Under a walking robot's deck, this panel forms one half of a 190 mm long belly box, carries the main breaker and a stop button, and hangs one side of the battery tray from a rail. Seen from outside, with x to the right from a datum midway between the two M4 tray screws, which sit at x = ±70 mm, the rail's two M4 screws are at x = ±70, 91 mm up; the button needs a 22.5 mm hole at (-55, 52), and the breaker, centred at (52, 39), needs a 32 mm opening and two M3 screws 44 mm apart vertically. Tray and rail lie against the outer face, the matching half begins 68.5 mm behind the inner face's plane at the ends, and when the robot sits down up to 412 N passes from tray to rail; ten are made a year.

The panel has to be a wall, a load path and half a box, so I bend it as one channel from 1.52 mm 5052-H32. The web takes the switches and the load; two flanges close the box ends and stiffen the web. They stop 0.5 mm short of the box's middle, which leaves a 1 mm gap to the other half.

The web is 111 mm high so that it covers both rows of screws, while the flanges are only 88 mm high and start 5 mm above its lower edge. The web's straight extensions are narrower than the box, which keeps them clear of the bends.

Four 5.4 mm holes take self-clinching M4 nuts on the inside, so tray and rail can be screwed on from outside after the box is closed. At 412 N, each of the two tray screws carries 206 N. All openings are laser-cut in the flat, and paint finishes the visible face.

CAD program (FreeCAD, mm):

```python
"""Switch panel. The point midway between the tray screws lies at x = 0, z = 381, with z up.
The outer face looks toward -y, at y = -69.52; y = 0 is the box's middle."""

import FreeCAD as App
import Part
from FreeCAD import Vector

CLEAR = {3: 3.4, 4: 4.5, 5: 5.5, 6: 6.6}
HIP_Z = 375
STOP_HOLE = 22.5  # IEC 60947-5-1 panel hole
BATTERY = (250, 136, 108)
BOX_T, BOX_R, BOX_L, BOX_Z = 1.52, 1.6, 190, (HIP_Z - 5, HIP_Z + 106)
BOX_END_Z = (HIP_Z, HIP_Z + 88)
BOX_SCREW_X, BOX_SCREW_Z = 70, (HIP_Z + 6, HIP_Z + 97)
BOX_Y = BATTERY[1] / 2
STOP_AT, BREAKER_AT, BREAKER_SCREWS = (-55, HIP_Z + 58), (52, HIP_Z + 45), 44
HOOK_X = {-1: 70, 1: 55}
CLINCH_HOLE = 5.4  # self-clinching nut M4


def drill(piece, spots, d):
    """Holes at (x, z) into the piece, along y; they go right through."""
    return piece.cut([Part.makeCylinder(d / 2, 600, Vector(x, -300, z), Vector(0, 1, 0)) for x, z in spots])


def rounded_box(length, y0, y1, r):
    """Block over the height of the box ends, with its two upright edges at y0 rounded."""
    block = Part.makeBox(length, y1 - y0, BOX_END_Z[1] - BOX_END_Z[0], Vector(-length / 2, y0, BOX_END_Z[0]))
    edges = [e for e in block.Edges if e.BoundBox.ZLength > 1 and abs(e.CenterOfMass.y - y0) < 0.01]
    return block.makeFillet(r, edges)


BREAKER_HOLES = [(BREAKER_AT[0], BREAKER_AT[1] + s * BREAKER_SCREWS / 2) for s in (-1, 1)]
BOX_NUTS = {side: [(s * x, z) for x, z in zip((hook, BOX_SCREW_X), BOX_SCREW_Z) for s in (-1, 1)] for side, hook in HOOK_X.items()}  # two for the tray, two for the rail
SWITCH_HOLES = {CLINCH_HOLE: BOX_NUTS[-1], STOP_HOLE: [STOP_AT], 32: [BREAKER_AT], CLEAR[3]: BREAKER_HOLES}
BOX_FLAT = BOX_L - 2 * (BOX_T + BOX_R) - 4
holes = SWITCH_HOLES

half = rounded_box(BOX_L, -BOX_Y - BOX_T, -0.5, BOX_R + BOX_T)
half = half.cut(rounded_box(BOX_L - 2 * BOX_T, -BOX_Y, 10, BOX_R))
panel = Part.makeBox(BOX_FLAT, BOX_T, BOX_Z[1] - BOX_Z[0], Vector(-BOX_FLAT / 2, -BOX_Y - BOX_T, BOX_Z[0]))
half = half.fuse(panel).removeSplitter()
for d, spots in holes.items():
    half = drill(half, spots, d)

result = half
Part.show(result)
```
